- Protects the wires that pass through the hollow tilt pin of a small camera turret.
- The pin is aluminium, with a bore of 7.5 mm, 11.7 mm long. Datum: its outer face.
- Two screw heads, 4.7 mm across, stand on that face with their centres 9.3 mm from the axis.
- Two round leads of 2.5 mm each pass through. They come down along the outer face and turn sharply into the bore.
- Inside the turret the leads twist by up to 120° as it tilts. The pin itself stands still.
- It carries no other load, and it is out of sight.
- Yearly need: 25.

Wires that bend over an aluminium edge and twist there would chafe through. A nylon sleeve along the whole bore, 11.7 mm, keeps them off the metal at both ends.

Two 2.5 mm leads side by side need 5 mm, so the bore is 5.5 mm. With 0.15 mm of glue gap a side in the pin, that leaves a wall of 0.85 mm, which prints well in PA12.

A flange, 9.6 mm across and 1 mm thick, covers the pin's outer edge and sets the depth. It stays about 2 mm clear of the screw heads. Its mouth is bevelled, because the leads turn in there. At the sleeve's inner end the bore's edge is rounded by 0.4 mm, because the twisting leads would rub on a square one. That leaves 0.45 mm of wall at the end face. It is left unpainted.

The part in CadQuery (millimetres):

```python
"""Wire bush. It lines the hollow pin; its flange lies on z = 0."""

import cadquery as cq

SHEET_T = 2.5
FORK_HALF = 45
CRADLE_LEFT = -36.5
TILT_BEARING = (10, 19, 5)
PIN_FLOAT = 0.7
PIN_BORE = 7.5
FLANGE_T = 2
BEARING_Y = CRADLE_LEFT - FLANGE_T


def turned(points):
    """A half section, from (radius, height) corners, revolved about Z."""
    return cq.Workplane("XZ").polyline(points).close().revolve(360, (0, 0, 0), (0, 1, 0))


PIN_SHOULDER = FORK_HALF + SHEET_T + BEARING_Y - TILT_BEARING[2] - PIN_FLOAT  # from the underside of the pin's flange
PIN_L = PIN_SHOULDER + TILT_BEARING[2] + 2 * PIN_FLOAT

bore, outside = PIN_BORE / 2 - 1, PIN_BORE / 2 - 0.15
bush = turned([(bore, -PIN_L - FLANGE_T), (outside, -PIN_L - FLANGE_T), (outside, 0), (outside + 1.2, 0), (outside + 1.2, 1), (bore + 0.5, 1), (bore, 0.4)])
bush = bush.faces("<Z").edges(cq.selectors.RadiusNthSelector(0)).fillet(0.4)  # the bore's inner end, where the leads twist

result = bush
```
